- Carries 8,350 N of push and 8,060 N of pull from an air piston to a tool.
- Datum: the face that bears on the piston, forward positive.
- Piston: 13.9 mm thick there, bore 13.49 mm. An O-ring in that bore seals between -5.3 and -7.4.
- Behind it: a 2.4 mm washer and a 1/2-20 nut 14.3 mm high, tightened to 50 N m while a spanner holds the rod. Room ends at -34.4.
- Ahead: a 19.09 mm bush and an O-ring whose hole, once in its groove, is 18.2 mm. With the rod out, the ring's groove starts at +2.3 and the cap ends at +27.4. Travel is 25.4 mm.
- The rod is fitted from outside, piston end first, through bush and ring.
- Tools clamp on 3/4 in diameter, 20 mm deep, also when retracted; some jobs press with the bare end.
- Yearly number: 500.

Bush, seal and tool all want a smooth 19.05 mm shaft, so the rod is C45 bar bought ground, chromed and polished. Only its ends are turned and its flats milled.

- **Piston end:** a 13.46 mm pilot centres the piston, and the O-ring in the piston's bore seals on it. The 1/2-20 stud ends at -33. Its rounded relief, 10.8 mm across, is the weakest section: 19,700 N of preload makes 215 MPa in tension.
- **Shoulder:** a 15° lead-in starts below the ring's 18.2 mm hole, so the ring opens without being cut. It ends before +2.3, so the ring always runs on chrome. An undercut lets the whole face bear.
- **Tool end:** the tip is at +79.4, which leaves 26.7 mm outside the cap when retracted. Four flats, 17.5 mm across, take the spanner and run out in 15° ramps. They sit at the tip, so they never reach the seal.

CAD program (OpenSCAD, mm):

```openscad
// Piston rod. The shoulder that bears on the piston is z = 0.

$fn = 96;
eps = 0.01;

IN = 25.4;
LEAD_L = 2;  // 19 degree lead-in on the pilot, narrower at its end than the hole of the piston's O-ring
LEAD_H = 0.7;
CAP_T = 0.9 * IN;
SPIGOT_L = 5.5;
ROD_D = 0.75 * IN;  // cylinder rod as sold: ground, hard chromed and polished, +0/-0.001 in
ROD_OUT = 2.05 * IN;  // the plain end presses, or takes a tool with a 3/4 in clamp bore
FLATS_AF = 11 / 16 * IN;
FLATS_L = 0.4 * IN;
TIP_L = 2.5;  // leads the tip into a tool's clamp bore
TIP_H = 0.85;
ENTRY_L = 1.8;  // ISO 3601-2 lead-in at the shoulder; it starts inside the rod seal's hole
ENTRY_ANGLE = 15;
ENTRY_H = ENTRY_L * tan(ENTRY_ANGLE);
ENTRY_EDGE_R = 0.15;  // round it into the shoulder and into the shank
ENTRY_BLEND_R = 2;
RAMP_ANGLE = 15;  // the flats run out gently
RAMP_L = (ROD_D - FLATS_AF) / 2 / tan(RAMP_ANGLE);
STUD_D = 0.5 * IN;
STUD_L = 33;
STUD_CHAMFER = 1;
PILOT_HOLE = 17 / 32 * IN;  // larger than the thread, which passes clear through the stud seal
PILOT_D = PILOT_HOLE - 0.03;  // centres the piston
PILOT_L = 11.5;
RELIEF_D = 10.8;  // thread relief, rounded against fatigue
RELIEF_W = 3.2;
RELIEF_R = 1;
UNDERCUT_D = 12;  // rounded likewise; it lets the whole shoulder bear on the piston
BOSS_H = 1;
ROD_L = SPIGOT_L - BOSS_H + CAP_T + ROD_OUT;  // from the shoulder to the rod's tip

stud = STUD_D / 2;
pilot = PILOT_D / 2;
shank = ROD_D / 2;
flat = FLATS_AF / 2;

// Arc of radius r that rounds corner p, where the outline turns left from heading a0 to a1
function rounded(p, r, a0, a1, steps = 12) =
    let (c = p - r * tan((a1 - a0) / 2) * [cos(a0), sin(a0)] + r * [-sin(a0), cos(a0)])
    [for (i = [0:steps]) let (a = a0 + (a1 - a0) * i / steps) c + r * [sin(a), -cos(a)]];

module profile() {
    difference() {
        polygon(concat(
            [[0, -STUD_L], [stud - STUD_CHAMFER, -STUD_L], [stud, STUD_CHAMFER - STUD_L],
             [stud, -PILOT_L - RELIEF_W], [pilot - LEAD_H, -PILOT_L], [pilot, LEAD_L - PILOT_L],
             [pilot, 0]],
            // Rounded edges of the rod seal's lead-in
            rounded([shank - ENTRY_H, 0], ENTRY_EDGE_R, 0, 90 - ENTRY_ANGLE),
            rounded([shank, ENTRY_L], ENTRY_BLEND_R, 90 - ENTRY_ANGLE, 90),
            [[shank, ROD_L - TIP_L], [shank - TIP_H, ROD_L], [0, ROD_L]]
        ));
        // Thread relief and undercut at the shoulder
        translate([RELIEF_D / 2 + RELIEF_R, -PILOT_L - RELIEF_W / 2])
            hull()
                for (side = [-1, 1])
                    translate([0, side * (RELIEF_W / 2 - RELIEF_R)])
                        circle(RELIEF_R);
        translate([UNDERCUT_D / 2 + RELIEF_R, -RELIEF_R])
            circle(RELIEF_R);
    }
}

// Spanner flat with its ramp
module flat_cutter() {
    rotate([90, 0, 0])
        linear_extrude(2 * shank, center = true)
            polygon([
                [flat, ROD_L + eps],
                [flat, ROD_L - FLATS_L],
                [shank + eps, ROD_L - FLATS_L - RAMP_L - eps / tan(RAMP_ANGLE)],
                [shank + eps, ROD_L + eps]
            ]);
}

difference() {
    rotate_extrude() profile();
    for (angle = [0:90:270])
        rotate([0, 0, angle]) flat_cutter();
}
```
